- Carries the far side of a welding robot's wrist, which swings through 240° between the two cheeks of a fork.
- Datum: the outer face of the cheek, depths inward.
- The cheek is 8 mm thick, with a 34 mm bore and four M4 threads on a 46 mm circle.
- A ball bearing, 30 mm bore and 7 mm wide, sits in the wrist from 10 to 17 mm deep. Its inner ring stands still on this part.
- The other side of the wrist already runs in a stiff bearing that fixes the axis. This part must not force it out of line or push the bearing endways.
- Radial load: 800 N with starts and stops.
- The wrist's wires, a 5 mm bundle and its plugs, pass through the middle.
- Fitters remove it from outside, without knocking on the bearing. 600 a year.

Another bearing already sets the axis, so this piece has to find its place from the ball bearing and not from the cheek. The journal is 29.98 mm and slides into the 30 mm ring. The part in the 34 mm bore is only 33.7 mm. I slide it in, let it centre itself, and then clamp its 56 mm flange with four M4 screws.

The step behind the journal stops 0.3 mm short of the bearing, so tightening the screws doesn't load it endways.

A 24 mm bore lets the wires and plugs through and leaves a 3 mm wall. At the journal's root, 800 N on a 3.8 mm lever gives about 2 MPa, so the bore could be this generous. Its edges are chamfered 1.5 and 2.5 mm for the wires.

Two M4 threads in the flange take jacking screws, which draw it out. I turn the journal and the flange's underside from C45 in one chucking, to keep them square to each other: the screws pull that face flat on the cheek, and if it were out of square it would tilt the journal in the bearing. The 33.7 mm part hangs free in its bore and needs no such care.

The model, in build123d:

```python
"""Wrist trunnion. z = 0 is the cheek's outer face and z points outward, so depths into the cheek are negative."""

import math
from collections import namedtuple
from build123d import *

STOCK = 3
LEAD = 0.5
PITCH = {3: 0.5, 4: 0.7, 5: 0.8, 6: 1, 8: 1.25, 10: 1.5, 12: 1.75, 16: 1.5, 18: 1}  # the last two are fine threads
CLEAR = {3: 3.4, 4: 4.5, 5: 5.5, 6: 6.6, 8: 9, 10: 11, 12: 13}
CHEEK_FLOOR = 43
WRIST_HALF = 33
BEARING = (30, 42, 7)  # 6806
WAYS = {"+X": Vector(1, 0, 0), "-X": Vector(-1, 0, 0), "+Y": Vector(0, 1, 0), "-Y": Vector(0, -1, 0), "+Z": Vector(0, 0, 1), "-Z": Vector(0, 0, -1)}
DRILL_POINT = math.tan(math.radians(20))
Cut = namedtuple("Cut", "name kind out level spots d depth", defaults=(0, 2 * STOCK))


def sign(out):
    return 1 if out[0] == "+" else -1


def point(out, level, spot=(0, 0)):
    k = "XYZ".index(out[1])
    return Vector(*spot[:k], level, *spot[k:])


def site(out, level, spot=(0, 0), turn=0):
    """A place on a face: z points out of it, and x lies at the angle turn among the spots."""
    return Location(Plane(point(out, level, spot), point(out, 0, polar(1, turn)), WAYS[out]))


def polar(r, angle, about=(0, 0)):
    return about[0] + r * math.cos(math.radians(angle)), about[1] + r * math.sin(math.radians(angle))


def ring(d, count, first=0, about=(0, 0)):
    return [polar(d / 2, first + 360 * k / count, about) for k in range(count)]


def tangents(circles):
    """The outward direction, in degrees, of the straight that leaves each circle."""
    pairs = zip(circles, circles[1:] + circles[:1])
    return [math.degrees(math.atan2(b[1] - a[1], b[0] - a[0]) - math.acos((a[2] - b[2]) / math.dist(a[:2], b[:2]))) for a, b in pairs if a != b]


def swung(spots, angle, about=(0, 0)):
    return [(*polar(s[1], angle + 90, polar(s[0], angle, about)), *s[2:]) for s in spots]


def outline(circles):
    """The sketch inside a string drawn round the circles."""
    normals = tangents(circles)
    with BuildSketch() as sketch:
        if not normals:
            with Locations(circles[0][:2]):
                Circle(circles[0][2])
        else:
            with BuildLine():
                for k, (u, v, r) in enumerate(circles):
                    come, go, following = normals[k - 1], normals[k], circles[(k + 1) % len(circles)]
                    arc = (go - come) % 360 if r > 0 else -((come - go) % 360)
                    if r:
                        ThreePointArc(*(polar(r, come + arc * f, (u, v)) for f in (0, 0.5, 1)))
                    Line(polar(r, go, (u, v)), polar(following[2], go, following[:2]))
            make_face()
    return sketch.sketch


def laid(circles, axis, level):
    plane = {"X": Plane.YZ.offset(level), "Y": Plane.XZ.offset(-level), "Z": Plane.XY.offset(level)}[axis]
    return (plane * outline(circles)).face()


def slab(circles, start, end, axis="Y"):
    with BuildPart() as part:
        extrude(laid(circles, axis, start), abs(end - start), WAYS["+" + axis] * math.copysign(1, end - start))
    return part.part


def turned(profile, place=Location()):
    """A body of revolution about z through the corners (radius, z), or (radius, z, chamfer)."""
    with BuildPart() as part:
        with BuildSketch(Plane(place * Location(Plane.XZ))):
            with BuildLine():
                Polyline(*chamfered(profile), close=True)
            make_face()
        revolve(axis=Axis.Z.located(place))
    return part.part


def chamfered(profile):
    corners = []
    for k, (r, z, *size) in enumerate(profile):
        for other in (profile[k - 1], profile[(k + 1) % len(profile)]) if size else (None,):
            f = size[0] / math.dist((r, z), other[:2]) if size else 0
            corners.append((r + f * (other[0] - r), z + f * (other[1] - z)) if size else (r, z))
    return corners


def sleeve(bore, d, start, end):
    return [(bore / 2, start), (d / 2, start), (d / 2, end), (bore / 2, end)]


def tap_drill(cut):
    """Diameter and depth of the hole under a thread."""
    return round(cut.d - PITCH[cut.d] + 0.01, 1), cut.depth + 2 * PITCH[cut.d]


def cutters(cuts):
    """The metal that the features take away."""
    solids = []
    for cut in cuts:
        r, way = cut.d / 2, sign(cut.out)
        if cut.kind in ("face", "pocket"):
            solids.append(slab(cut.spots, cut.level, cut.level + way * cut.depth * (1 if cut.kind == "face" else -1), cut.out[1]))
            continue
        if cut.kind == "back":
            solids.append(turned(sleeve(cut.d, 2 * cut.d, -cut.depth, 0), site(cut.out, cut.level)))
            continue
        wall = [(r, -cut.depth), (r, 0)]
        if cut.kind == "tap":
            core, deep = tap_drill(cut)
            wall = [(core / 2, -deep), (core / 2, -cut.depth), *wall]
        if cut.kind == "ream":
            wall = [(r - 0.1, -cut.depth - 1), (r - 0.1, -cut.depth), *wall]
        if cut.kind == "bore":
            wall = [(r, -cut.depth), (r, -LEAD), (r + LEAD, 0)]
        cone = wall[0][0] * DRILL_POINT * (cut.kind in ("drill", "ream", "tap"))
        tool = turned([(0, wall[0][1] - cone), *wall, (0, 0)])
        solids += [site(cut.out, cut.level, spot) * tool for spot in cut.spots]
    return solids


TRUNNION_D = 34
TRUNNION_SCREWS = ring(46, 4, 45)
JOURNAL, JOURNAL_D, FLOAT = WRIST_HALF - CHEEK_FLOOR, BEARING[0] - 0.02, 0.3  # the trunnion slides in the bearing, and centres itself there before it is screwed down
TRUNNION_PROFILE = [
    (12, JOURNAL - BEARING[2], 1.5), (JOURNAL_D / 2, JOURNAL - BEARING[2], LEAD), (JOURNAL_D / 2, JOURNAL + FLOAT),
    ((TRUNNION_D - FLOAT) / 2, JOURNAL + FLOAT, LEAD), ((TRUNNION_D - FLOAT) / 2, 0), (28, 0), (28, 3, LEAD), (12, 3, 2.5)]
TRUNNION_CUTS = [Cut("screws", "drill", "+Z", 3, TRUNNION_SCREWS, CLEAR[4], 4), Cut("jacking threads", "tap", "+Z", 3, swung(TRUNNION_SCREWS[::2], -45), 4, 4.5)]
blank = turned(TRUNNION_PROFILE)
cuts = TRUNNION_CUTS

with BuildPart() as part:
    add(blank)
    for cut in cuts:
        add(cutters([cut]), mode=Mode.SUBTRACT)

result = part.part
```
